- Housing of a small double-acting air cylinder. Datum: front face and rod axis.
- Piston O-ring runs in a 19.05 mm bore, 14.2 to 29.3 mm from the datum.
- Front cap, 18.97 mm, enters from the rear and rests 2.6 mm from the datum. Its 13 mm nose carries a 14.7 mm ring at 0.9 to 1.4 mm.
- Rear cap, 19.92 mm, lies at 42.5 to 49.4 mm, before a DIN 472 20 mm circlip.
- Air enters the caps' grooves at 6.9 to 8.7 and 43.3 to 45.1 mm.
- Two M5 fittings on top, at 6.4 and 45.6 mm, reach 5 mm in.
- Front mounting: two M4 screws, diagonal, ±7.6 mm across and ±12 mm in height.
- Two switches with 60 degree dovetail feet, 17.9 mm wide, slide along the back.
- A label, 36.5 × 24.5 mm, is glued to the side opposite the switches.
- 17.2 bar; estimated cap blows of 0.9 kN each stroke, 3.7 kN rarely.
- Length at most 60 mm. 1,000 a year.

One block of 6061-T6 holds every neighbour in line. At 1,000 a year, sawn bar needs no special tool: it is bored from the rear, milled, honed and hard anodised, and the bore is polished for the seal.

The front wall is part of the block, 2.6 mm thick, and thins to 1 mm in the recess for the nose ring. If a 3.7 kN blow spreads evenly over the cap's back, 44% of it reaches that thin ring: 1,640 / (π × 15.7 × 1) = 33 MPa of shear. The rear opens through a cone to 20 mm, which leads the seals in.

A ramped undercut at the front air drilling keeps the passing cap seal off its edge. The ports sit 8.3 mm beside the axis, because 7.4 mm holes above it would cut into the rear seat. The thinnest metal, 0.5 mm, is under the rear port. The side opposite the switches lies 12.7 mm from the axis; less its 0.15 mm relief, that leaves 2.05 mm outside the circlip groove. The M4 threads are 8 mm deep.

The part in CadQuery (millimetres):

```python
"""Body. The origin lies on the rod's axis at mid-length: the front face is at x = -26, the top faces +Z and the switches' side +Y."""

from math import radians, tan
import cadquery as cq

EDGE = 0.2
M4 = (4, 0.7)
M5 = (5, 0.8)
BODY_L, BODY_H, BODY_W = 52, 31.75, 28.6
BODY_END, AXIS_Z = BODY_L / 2, BODY_H / 2
FACE_Y = -12.7
BACK_Y = FACE_Y + BODY_W
BAR_RADIUS, END_CHAMFER = 0.8, 0.5
CHANNEL_W, CHANNEL_DEPTH = 13, 0.15  # the shallow relief between the two lands of the label face
BORE_D, STROKE = 19.05, 12.7
RECESS_D = 15.7
RECESS_DEPTH, NOSE_HOLE_D = 1.6, 13.2
REAR_SEAT_D = 20
CIRCLIP_GROOVE_D = 21
CIRCLIP_GROOVE_W = 1.1
TRACK_MOUTH, TRACK_DEPTH = 15.9, 2.8
TRACK_ANGLE = 60
TRACK_Y = BACK_Y - TRACK_DEPTH
TRACK_FLOOR_W = TRACK_MOUTH + 2 * TRACK_DEPTH / tan(radians(TRACK_ANGLE))
MOUNT_Y, MOUNT_Z, MOUNT_MOUTH = 7.6, 12, 4.7  # M4 mounting holes
MOUNT_THREAD_L, MOUNT_DRILL_L = 8, 10.5
MOUNTS = [(MOUNT_Y, MOUNT_Z), (-MOUNT_Y, -MOUNT_Z)]
PORT_X, PORT_Y = 19.6, -8.3
PORT_THREAD_L, PORT_DRILL_L, PORT_MOUTH = 6.2, 7.4, 5.3  # M5 x 0.8 ports
PASSAGE_X, PASSAGE_D, PASSAGE_L = 18.4, 1.5, 13
UNDERCUT, UNDERCUT_W, UNDERCUT_RAMP = 0.35, 1.7, 0.9  # keeps the cap seals off the edges of the front passage and the circlip groove
PISTON_HEAD_L = 4.35
PISTON_HUB_L = 4.2
PISTON_L = 2 * PISTON_HEAD_L + PISTON_HUB_L
BUMPER_T = 3
STOP_X = (PISTON_L + STROKE) / 2 + BUMPER_T
CAP_L = 7.6
REAR_HUB_L = 0.7
CAP_BACK_X, SHOULDER_X = STOP_X + CAP_L, STOP_X + REAR_HUB_L
CIRCLIP_GROOVE = [(CIRCLIP_GROOVE_D, CAP_BACK_X), (CIRCLIP_GROOVE_D, CAP_BACK_X + CIRCLIP_GROOVE_W)]
CIRCLIP_RAMP = [(REAR_SEAT_D, CAP_BACK_X - UNDERCUT_RAMP), (REAR_SEAT_D + 2 * UNDERCUT, CAP_BACK_X)]  # on the groove's unloaded side
RECESS_OUTLINE = [(RECESS_D + 2 * EDGE, -BODY_END), (RECESS_D, EDGE - BODY_END), (RECESS_D, RECESS_DEPTH - BODY_END), (NOSE_HOLE_D, RECESS_DEPTH - BODY_END)]
HALF_UNDERCUT = [(BORE_D + 2 * UNDERCUT, UNDERCUT_W / 2), (BORE_D, UNDERCUT_W / 2 + UNDERCUT_RAMP)]
FRONT_SEAT = [(BORE_D, -CAP_BACK_X), *[(d, way * x - PASSAGE_X) for way in (-1, 1) for d, x in HALF_UNDERCUT[::way]]]
REAR_SEAT = [(BORE_D, SHOULDER_X - 0.6), (REAR_SEAT_D, SHOULDER_X + 0.2),  # the cone leads the seals in and seats the rear cap
             *CIRCLIP_RAMP, *CIRCLIP_GROOVE, (REAR_SEAT_D, CAP_BACK_X + CIRCLIP_GROOVE_W),
             (REAR_SEAT_D, BODY_END - UNDERCUT_RAMP), (REAR_SEAT_D + 2 * UNDERCUT, BODY_END)]
BORE_OUTLINE = [(NOSE_HOLE_D, -CAP_BACK_X), *FRONT_SEAT, *REAR_SEAT]


def tapped_hole(size, mouth, thread_l, drill_l, point_angle=140):
    """A blind, countersunk, tapped hole that runs down from z = 0."""
    d, pitch = size
    core = d - pitch
    tip = drill_l + core / 2 / tan(radians(point_angle / 2))
    outline = [(core, -drill_l), (core, -thread_l), (d, -thread_l), (d, (d - mouth) / 2), (mouth, 0)]
    return (
        cq.Workplane("XZ")
        .polyline([(0, -tip), *[(d / 2, z) for d, z in outline], (0, 0)])
        .close()
        .revolve(360, (0, 0, 0), (0, 1, 0))
    )


body = (
    cq.Workplane("XY", origin=(0, FACE_Y + BODY_W / 2, 0))
    .box(BODY_L, BODY_W, BODY_H)
    .edges("|X")
    .fillet(BAR_RADIUS)
    .faces("<X or >X")
    .edges()
    .chamfer(END_CHAMFER)
)

# Relief along the label face
relief = cq.Workplane("XZ", origin=(0, FACE_Y, 0)).rect(BODY_L, CHANNEL_W).extrude(-CHANNEL_DEPTH)
body = body.cut(relief)

# Sensor track
track = (
    cq.Workplane("YZ")
    .polyline([(TRACK_Y, -TRACK_FLOOR_W / 2), (BACK_Y, -TRACK_MOUTH / 2), (BACK_Y, TRACK_MOUTH / 2), (TRACK_Y, TRACK_FLOOR_W / 2)])
    .close()
    .extrude(BODY_END, both=True)
)
body = body.cut(track)

bore = (
    cq.Workplane("XY")
    .polyline([(-BODY_END, 0), *[(x, d / 2) for d, x in RECESS_OUTLINE + BORE_OUTLINE], (BODY_END, 0)])
    .close()
    .revolve(360, (0, 0, 0), (1, 0, 0))
)
body = body.cut(bore)

# Mounting holes
mount = tapped_hole(M4, MOUNT_MOUTH, MOUNT_THREAD_L, MOUNT_DRILL_L).rotate((0, 0, 0), (0, 1, 0), -90)
for y, z in MOUNTS:
    body = body.cut(mount.translate((-BODY_END, y, z)))

# Ports and their passages into the bore
port = tapped_hole(M5, PORT_MOUTH, PORT_THREAD_L, PORT_DRILL_L, point_angle=180)
for x in (-PORT_X, PORT_X):
    body = body.cut(port.translate((x, PORT_Y, AXIS_Z)))
passages = (
    cq.Workplane("XY", origin=(0, 0, AXIS_Z))
    .pushPoints([(-PASSAGE_X, PORT_Y), (PASSAGE_X, PORT_Y)])
    .circle(PASSAGE_D / 2)
    .extrude(-PASSAGE_L)
)
body = body.cut(passages)

result = body
```
